This body carries a steering servo's motor and gears, clamped between two covers. 10,000 a year. Datum: centre in plan, z from the servo's underside, mm.

- Outside 20x41 between seams at z 4.4 and 14; cover openings 18.3x39.3. In each cover a rebate 0.39 deep holds a ⌀0.5 seal against the seam.
- Motor ⌀15.5x16 from below: axis (0, -10.88), face z 19.6, boss ⌀4.5x1, M1.6 threads on ⌀12 at -32° and 148°.
- Pins ⌀1.5: from the motor's face at (-2.61, -13.87) and (1.92, -7.15); from z 11.9 at (0, 0.56).
- Bearing ⌀10, z 13.1-15.6, at (0, 10.5). Under it, a 10 square potentiometer, top z 12.1 with a pilot ⌀7.3x0.8 on it, its screw ear's top at (4, 3.8, 8.6).
- Board 15.9 wide, z 3-3.8, y -2.4 to 18.4; its two +Y corners are notched beyond x ±5.35 and y 15.85, for posts round the case screws.
- Case screws ⌀1.6 at (±7.5, ±18).
- Gears over the motor start at z 21.2; a ⌀16.8 wheel over the bearing at z 16.3.
- Loads: bearing 120 N, long pin 110 N.

The gears' centre distances depend on this piece. It is moulded in PA6-GF30 with small cored seats, which are then milled in one set-up: 9.98 mm for the bearing, 4.52 mm for the motor's boss and 1.485 mm for the pins.

A deck at z 14.8 lies under the wide wheel. Beside it a cap rises over the motor to z 21.3. The cap is sunk to z 20.9 under the gears, and two small pads at z 21.2 carry the gears on the short pins.

The cap's end is cut flat 7.2 mm from the motor's axis. A full 17.7 mm round would reach y -19.73, into the top cover's wall at -19.65. The motor's can shows in the window this leaves.

The long pin stands 4.2 mm deep in a blind boss. Spigots of 18 x 39 mm leave 0.15 mm a side in the covers. Ledges stop the board from above, and four ribs bite 0.04 mm into its edges.

The model, in build123d:

```python
"""Middle case."""

import math
from build123d import *

case_w = 20
case_l = 41
case_r = 1.8
mould_draft, inside_r = 0.5, 0.4
low_seam, high_seam, seam_break = 4.4, 14, 0.15
cover_wall, spigot_play, spigot_r, spigot_lead, lead_in = 0.85, 0.15, 1.2, 0.25, 0.3
spigot_in = cover_wall + spigot_play
running_play, screw_play, edge_break = 0.02, 0.2, 0.1
screw_x = 7.5
screw_y = 18
screw_clear = 1.8
board_z, board_t = 3, 0.8
deck_under, deck_z, deck_step, pad_z, pad_l = 13.6, 14.8, 0.2, 15.5, 6.1
rim_t, key_l, key_t, key_z, output_room_r = 0.5, 3.8, 0.8, 15.7, 8.85
room_w, room_y1, post_r, motor_bore = 16.2, 18.6, 2, 15.9
cap_r, cap_z, cap_flat, scallop_r, relief_z = 8.85, 21.3, 7.2, 1.75, 20.9
window_w = 9.2  # its edges are blunt
thrust_d, thrust_z = 2.6, 21.2  # pads under the first two gears
ledge_ys, ledge_t, ledge_out, ledge_taper = (-2, 14.8), 1, 1, 0.2
ledge_root = spigot_in + spigot_lead  # ledges and stops end inside the lower spigot, clear of the cover and its seal
crush_ys, crush_r, crush_bite, board_play = (3, 11), 0.45, 0.04, 0.1  # ribs that grip the board's edges
gear_gap = 0.2
wheel_gap = 0.3
motor_pinion = (0.25, 8, 0.35)
first_wheel, first_pinion = (0.25, 23, 0), (0.3, 14, 0.2)
second_wheel, second_pinion = (0.3, 40, -0.2), (0.3, 11, 0.3)
third_wheel, third_pinion = (0.3, 42, -0.3), (0.4, 9, 0.35)
output_wheel = (0.4, 40, 0)
second_swing, first_swing = 14, 34  # lines of centres, from the long axis
long_pin_l = 14
long_pin_top = 25.9
third_face = 5.1
end_play = 0.1
pin_boss_d, pin_boss_z, pin_seat_d = 3.6, 10.7, 1.485
output_y = 10.5
bearing_w = 2.5
low_bearing_z = 13.1
low_seat_d = 9.98
seat_boss_d = 12.4
motor_z = 19.6
motor_boss_d = 4.5
motor_pcd = 12
motor_swing = -32
motor_screw_d = 1.6
pot_z = 12.1
pot_h = 4.5
pot_pilot_d = 7.3
pot_float = 0.15
pot_ear = (4, -6.7)
pot_ear_t = 1
pot_screw_d = 1.6
pot_screw_pilot = 1.3
pot_screw_depth = 5.7
board_w = 15.9
board_y0 = -2.4


def centres(a, b):
    return a[0] * ((a[1] + b[1]) / 2 + a[2] + b[2])


def tip_d(gear):
    return gear[0] * (gear[1] + 2 + 2 * gear[2])


def polar(r, angle, about=(0, 0)):
    return about[0] + r * math.cos(math.radians(angle)), about[1] + r * math.sin(math.radians(angle))


output_at = (0, output_y)
third_at = polar(centres(third_pinion, output_wheel), -90, output_at)
second_at = polar(centres(second_pinion, third_wheel), -90 + second_swing, third_at)
first_at = polar(centres(first_pinion, second_wheel), -90 - first_swing, second_at)
motor_at = (0, first_at[1] + math.sqrt(centres(motor_pinion, first_wheel) ** 2 - first_at[0] ** 2))
third_wheel_z = thrust_z + end_play
third_z = third_wheel_z - third_face
long_pin_z = long_pin_top - long_pin_l
pin_boss_top = third_z - end_play
motor_pilot_d = motor_boss_d + running_play
low_bearing_top = low_bearing_z + bearing_w
corners = [(sx * screw_x, sy * screw_y) for sy in (-1, 1) for sx in (-1, 1)]
motor_screws = [polar(motor_pcd / 2, motor_swing + a, motor_at) for a in (0, 180)]
pot_screw_at = (pot_ear[0], output_y + pot_ear[1])
pot_back = pot_z - pot_h
waist_z = (board_z + pad_z) / 2
on_floor = (Align.CENTER, Align.CENTER, Align.MIN)
hanging = (Align.CENTER, Align.CENTER, Align.MAX)


def level(z):
    return Plane.XY.offset(z)


def outline(inset=0, r=None):
    """The case in plan, drawn in by inset."""
    with BuildSketch(mode=Mode.PRIVATE) as plan:
        RectangleRounded(case_w - 2 * inset, case_l - 2 * inset, r or case_r - inset * (case_r - spigot_r) / spigot_in)
    return plan.sketch


def drafted(plan, amount, angle=mould_draft):
    """A level sketch extruded up or down; its walls lean in by the angle."""
    way, solids = Vector(0, 0, math.copysign(1, amount)), []
    for face in plan.faces():
        prism = Solid.extrude(face, (0, 0, amount))
        walls = [wall for wall in prism.faces() if abs(wall.normal_at().Z) < 0.5]
        solids.append(prism.draft(walls, Plane(face.center(), z_dir=way), angle))
    return Part(solids)


def hollow(plan, amount):
    """A drafted pocket with a rounded floor."""
    with BuildPart(mode=Mode.PRIVATE) as pocket:
        add(drafted(plan, amount))
        fillet(pocket.edges().group_by(Axis.Z)[-1 if amount > 0 else 0], inside_r)
    return pocket.part


def spigot(z, amount):
    """A spigot of the middle case, with draft and a lead-in."""
    with BuildPart(mode=Mode.PRIVATE) as plug:
        add(drafted(level(z) * outline(spigot_in), amount))
        chamfer(plug.edges().group_by(Axis.Z)[-1 if amount > 0 else 0], spigot_lead)
    return plug.part


def seat(d, depth, lead):
    """A bore from z = 0 upward, with a lead-in."""
    with BuildPart(mode=Mode.PRIVATE) as bore:
        Cylinder(d / 2, depth, align=on_floor)
        Cone(d / 2 + lead, d / 2, lead, align=on_floor)
    return bore.part


def downward(at, z):
    return Location((*at, z), (180, 0, 0))


with BuildPart() as case:
    add(drafted(level(low_seam) * outline(), high_seam - low_seam))
    chamfer(case.edges().group_by(Axis.Z)[0] + case.edges().group_by(Axis.Z)[-1], seam_break)
    add(spigot(low_seam, board_z - low_seam))
    add(spigot(high_seam, pad_z - high_seam))
    with BuildSketch(level(deck_z)):  # the deck lies below the corner pads
        Rectangle(case_w, case_l)
        with Locations((0, -case_l / 2)):
            Rectangle(case_w, 2 * (spigot_in + pad_l), mode=Mode.SUBTRACT)
        with GridLocations(case_w, 0, 2, 1), Locations((0, case_l / 2)):
            Rectangle(2 * (spigot_in + pad_l), 2 * (spigot_in + pad_l), mode=Mode.SUBTRACT)
        with Locations(output_at):
            Circle(output_room_r)
    extrude(amount=pad_z - deck_z, mode=Mode.SUBTRACT)
    with BuildSketch(level(deck_z)):  # and a step lower round the motor
        with Locations((0, third_at[1])):
            Rectangle(case_w - 2 * (spigot_in + rim_t), third_at[1] - motor_at[1], align=(Align.CENTER, Align.MAX))
    extrude(amount=-deck_step, mode=Mode.SUBTRACT)
    with BuildSketch(Plane.XZ.offset(-third_at[1])):  # keys that lead the top cover on
        edge = case_w / 2 - spigot_in - running_play
        Polygon((edge - key_t, deck_under), (edge, deck_under), (edge, key_z - spigot_lead), (edge - spigot_lead, key_z), (edge - key_t, key_z), align=None)
        mirror(about=Plane.YZ)
    extrude(amount=key_l / 2, both=True)
    with BuildSketch(level(deck_z - deck_step), mode=Mode.PRIVATE) as plan:  # motor cap
        with Locations(motor_at):
            Circle(cap_r)
        with Locations((0, motor_at[1] - cap_flat)):
            Rectangle(case_w, cap_r, align=(Align.CENTER, Align.MAX), mode=Mode.SUBTRACT)
        with Locations(*corners[:2]):
            Circle(scallop_r, mode=Mode.SUBTRACT)
    add(drafted(plan.sketch, cap_z - deck_z + deck_step))
    chamfer(case.faces().sort_by(Axis.Z)[-1].edges(), seam_break)
    with BuildSketch(level(cap_z)):  # the cap is sunk under the gears
        for at, gear in ((first_at, first_wheel), (second_at, second_pinion), (third_at, third_wheel)):
            with Locations(at):
                Circle(tip_d(gear) / 2 + wheel_gap)
    extrude(amount=relief_z - cap_z, mode=Mode.SUBTRACT)
    with Locations((*first_at, relief_z), (*second_at, relief_z)):
        Cylinder(thrust_d / 2, thrust_z - relief_z, align=on_floor)

    with BuildSketch(level(board_z), mode=Mode.PRIVATE) as plan:  # room for board and potentiometer
        with Locations(motor_at):
            Rectangle(room_w, room_y1 - motor_at[1], align=(Align.CENTER, Align.MIN))
        with Locations(*[(x + math.copysign(post_r, x), y + post_r) for x, y in corners[2:]]):
            RectangleRounded(4 * post_r, 4 * post_r, post_r, mode=Mode.SUBTRACT)
    add(hollow(plan.sketch, deck_under - board_z), mode=Mode.SUBTRACT)
    with BuildSketch(level(board_z), mode=Mode.PRIVATE) as plan:  # the motor's bore breaks through the cap's flat as a window
        with Locations(motor_at):
            Circle(motor_bore / 2)
            Rectangle(window_w, cap_flat + gear_gap, align=(Align.CENTER, Align.MAX))
    add(drafted(plan.sketch, motor_z - board_z), mode=Mode.SUBTRACT)
    with BuildSketch(level(deck_under), mode=Mode.PRIVATE) as plan:  # ledges for the board
        with Locations(*[(side * room_w / 2, y) for side in (-1, 1) for y in ledge_ys]):
            Rectangle(2 * ledge_out + ledge_taper, ledge_t + ledge_taper)
        add(outline(ledge_root), mode=Mode.INTERSECT)
    add(drafted(plan.sketch, board_z + board_t - deck_under))
    with BuildSketch(level(deck_under), mode=Mode.PRIVATE) as plan:  # stops that keep the board off the motor
        with GridLocations(room_w, 0, 2, 1), Locations((0, board_y0 - board_play + ledge_taper / 2)):
            Rectangle(2 * ledge_out + 2 * ledge_taper, ledge_t, align=(Align.CENTER, Align.MAX))
        add(outline(ledge_root), mode=Mode.INTERSECT)
    add(drafted(plan.sketch, board_z - deck_under))
    with Locations(*[(side * (board_w / 2 - crush_bite + crush_r), y, board_z + lead_in) for side in (-1, 1) for y in crush_ys]):  # crush ribs
        Cone(crush_r, crush_r + ledge_taper / 2, deck_under - board_z - lead_in, align=on_floor)
        Cone(crush_r - spigot_lead, crush_r, lead_in, align=hanging)
    with BuildSketch(level(deck_under), mode=Mode.PRIVATE) as plan:  # the potentiometer's screw boss
        with Locations(pot_screw_at):
            Circle(pot_screw_d)
    add(drafted(plan.sketch, pot_back + pot_ear_t - deck_under))
    with Locations((*pot_screw_at, pot_back)):
        Cylinder(pot_screw_pilot / 2, pot_screw_depth, align=on_floor, mode=Mode.SUBTRACT)

    with Locations((*output_at, pot_z)):  # seat of the lower bearing
        Cylinder(seat_boss_d / 2, low_bearing_top - pot_z, align=on_floor)
        Cylinder(pot_pilot_d / 2 + pot_float, bearing_w, align=on_floor, mode=Mode.SUBTRACT)
    with Locations(downward(output_at, low_bearing_top)):
        add(seat(low_seat_d, bearing_w, lead_in), mode=Mode.SUBTRACT)
    with Locations((*third_at, pin_boss_z)):  # the long pin stands in a blind seat
        Cylinder(pin_boss_d / 2, pin_boss_top - pin_boss_z, align=on_floor)
    with Locations(downward(third_at, pin_boss_top)):
        add(seat(pin_seat_d, pin_boss_top - long_pin_z, edge_break), mode=Mode.SUBTRACT)
    with Locations(downward(first_at, thrust_z), downward(second_at, thrust_z)):  # the short pins stand on the motor's face
        add(seat(pin_seat_d, thrust_z - motor_z, edge_break), mode=Mode.SUBTRACT)
    with Locations((*motor_at, motor_z)):
        add(seat(motor_pilot_d, cap_z - motor_z, lead_in), mode=Mode.SUBTRACT)
    with Locations(*[(*at, motor_z) for at in motor_screws]):
        Cylinder((motor_screw_d + screw_play) / 2, cap_z - motor_z, align=on_floor, mode=Mode.SUBTRACT)
    with Locations(*[(x, y, waist_z) for x, y in corners]):  # a core pin from each side
        wider = (pad_z - waist_z) * math.tan(math.radians(mould_draft))
        Cone(screw_clear / 2, screw_clear / 2 + wider, pad_z - waist_z, align=on_floor, mode=Mode.SUBTRACT)
        Cone(screw_clear / 2 + wider, screw_clear / 2, waist_z - board_z, align=hanging, mode=Mode.SUBTRACT)

result = case.part
```
